On the inner side of a robot's right lower leg, one plate links the ankle to the knee. Taking the ankle's pitch axis as origin, x forward and y up, it holds a 37 × 7 mm bearing there, passes a 54 mm square servo at (15.6, 110.9) that shifts 2 mm along y, meets a spacer web's M4 screws at (−3.5, 172) and (36.5, 172), and is joined to a knee cheek by M5 screws at x = 1 and 33, y = 204 and 230, with 4 mm dowels at (−4, 217) and (38, 217); a flat front sheet lies on it at x = 50, with M3 screws at y = 98, 158 and 217. Expect about 550 N across the ankle bearing, indoor dust, and an order of two plates a year; the thigh's end swings round the knee, at y = 300, within a radius of 50 mm.

At two a year a flat plate is the cheapest way to tie these points together, so this is 6 mm 6061-T6, cut from one side, with the edge threads added in a jig.

The lower end is a 35 mm radius round the bearing. The seat is 4.5 mm deep and stops on a lip round a 32 mm hole. The front edge runs straight at x = 50 up to the top at y = 244, so the front sheet can stay flat. That top leaves 14 mm of plate above the centres of the upper M5 holes and stays clear of the knee.

The servo's window is 54.4 × 56.4 mm, longer in y so that the servo can shift.

The M5 threads go through the full 6 mm. The dowel holes are 4.02 mm, a slip fit, because the pins are pressed into the cheek; they locate the joint, and the screws clamp it. Three pockets with 2 mm floors save weight, the upper one between the two columns of M5 holes.

The part in FreeCAD (millimetres):

```python
"""Right shank inner plate."""

import math
import FreeCAD as App
import Part
from FreeCAD import Vector

LINK = 300                      # thigh and shank
PLATE = 6
LEAD = 0.5                      # lead-in chamfer of seats and pilots
PRESS = 0.02
BEARING_PRESS = 0.01
DOWEL = (4, 14)
DOWEL_FREE = DOWEL[0] + PRESS
CLEAR = {3: 3.4, 4: 4.5, 5: 5.5}
CORNER = 5                      # inside corners of pockets
POCKET_FLOOR = 2
B6805_OUTSIDE = 37
LEG_SERVO_WIDTH = 54
LEG_END, LEG_FRONT, LEG_BACK, LEG_SHOULDER = 35, 50, -17, 70
SEAT_DEPTH, SEAT_LIP = 4.5, 2.5
WINDOW_PLAY = 0.4
BELT_PITCH = 8
BELT_TEETH = 52
PULLEY_TEETH = 24
BELT_CENTRES = (BELT_TEETH - PULLEY_TEETH) * BELT_PITCH / 2
BELT_TILT, BELT_TAKE_UP = 8, 2
WEB_AT = 172
WEB_MIDDLE, WEB_SCREWS = (LEG_FRONT + LEG_BACK) / 2, (-20, 20)
SHANK_TOP = 244
SHANK_FRONT_SCREWS = (98, 158, 217)
EDGE_HOLE_DEPTH = 5.5
CHEEK_SCREWS, CHEEK_DOWELS = [(x, y) for x in (1, 33) for y in (70, 96)], [(-4, 83), (38, 83)]
X = Vector(1, 0, 0)


def sin(a):
    return math.sin(math.radians(a))


def cos(a):
    return math.cos(math.radians(a))


def tangent(radius, point, way):
    """Where a line from point touches the circle about the origin."""
    angle = math.degrees(math.atan2(point[1], point[0]) + way * math.acos(radius / math.hypot(*point)))
    return radius * cos(angle), radius * sin(angle)


def outline(corners, closing=None):
    """A flat face from corners (x, y) or (x, y, radius); closing is an edge from the last corner to the first, if not a line."""
    points = [Vector(c[0], c[1], 0) for c in corners]
    bends = []
    for i, corner in enumerate(corners):
        point = points[i]
        if len(corner) > 2:
            radius = corner[2]
            before = (points[i - 1] - point).normalize()
            after = (points[(i + 1) % len(points)] - point).normalize()
            half = before.getAngle(after) / 2
            reach = radius / math.tan(half)
            middle = point + (before + after).normalize() * (radius / math.sin(half) - radius)
            bends.append((point + before * reach, middle, point + after * reach))
        else:
            bends.append((point, None, point))
    edges = []
    for i, (start, middle, end) in enumerate(bends):
        if i == 0 and closing:
            edges.append(closing)
        else:
            edges.append(Part.LineSegment(bends[i - 1][2], start).toShape())
        if middle:
            edges.append(Part.Arc(start, middle, end).toShape())
    return Part.Face(Part.Wire(edges))


def patch(x0, x1, y0, y1, radius=CORNER):
    return outline([(x, y, radius) for x, y in ((x0, y0), (x1, y0), (x1, y1), (x0, y1))])


def holes(spots, d, depth=PLATE):
    """Cylinders down from the top of the plate."""
    return [Part.makeCylinder(d / 2, depth, Vector(x, y, PLATE - depth)) for x, y in spots]


def seat(d, depth):
    """A finished bore with a lead-in."""
    return holes([(0, 0)], d, depth) + [Part.makeCone(d / 2, d / 2 + LEAD, LEAD, Vector(0, 0, PLATE - LEAD))]


def pockets(shapes, depth):
    tools = []
    for shape in shapes:
        shape.translate(Vector(0, 0, PLATE - depth))
        tools.append(shape.extrude(Vector(0, 0, depth)))
    return tools


BELT_SERVO = (BELT_CENTRES * sin(BELT_TILT), BELT_CENTRES * cos(BELT_TILT))
BACK_KINK = (LEG_BACK, (LEG_BACK + LEG_END / cos(BELT_TILT)) * cos(BELT_TILT) / sin(BELT_TILT))

# the plate, from its round end on
shoulder = (LEG_FRONT, LEG_SHOULDER)
front, back = tangent(LEG_END, shoulder, -1), tangent(LEG_END, BACK_KINK, 1)
round_end = Part.Arc(Vector(*back, 0), Vector(0, -LEG_END, 0), Vector(*front, 0)).toShape()
plate = outline([front, (*shoulder, 40), (LEG_FRONT, SHANK_TOP), (LEG_BACK, SHANK_TOP, 8), (*BACK_KINK, 100), back],
                round_end).extrude(Vector(0, 0, PLATE))

# bearing seat
plate = plate.cut(seat(B6805_OUTSIDE - BEARING_PRESS, SEAT_DEPTH))
plate = plate.cut(holes([(0, 0)], B6805_OUTSIDE - 2 * SEAT_LIP))

# servo window
width = LEG_SERVO_WIDTH + WINDOW_PLAY
length = width + BELT_TAKE_UP
window = patch(BELT_SERVO[0] - width / 2, BELT_SERVO[0] + width / 2,
               BELT_SERVO[1] - length / 2, BELT_SERVO[1] + length / 2, 3)
cuts = [window.extrude(Vector(0, 0, PLATE))]

# web and front screws
cuts += holes([(WEB_MIDDLE + x, WEB_AT) for x in WEB_SCREWS], CLEAR[4])
for y in SHANK_FRONT_SCREWS:
    cuts.append(Part.makeCylinder(3 / 2, EDGE_HOLE_DEPTH, Vector(LEG_FRONT - EDGE_HOLE_DEPTH, y, PLATE / 2), X))

# cheek screws and dowels
cuts += holes([(x, LINK - y) for x, y in CHEEK_SCREWS], 5)
cuts += holes([(x, LINK - y) for x, y in CHEEK_DOWELS], DOWEL_FREE)

cuts += pockets([outline([(-21, 27, CORNER), (30, 27, CORNER), (41, 75, CORNER), (-16, 75, CORNER)]),
                 patch(LEG_BACK + 6, LEG_FRONT - 9, 145, WEB_AT - 8),
                 patch(8, 26, WEB_AT + 8, SHANK_TOP - 6)], PLATE - POCKET_FLOOR)

result = plate.cut(cuts).removeSplitter()
Part.show(result)
```
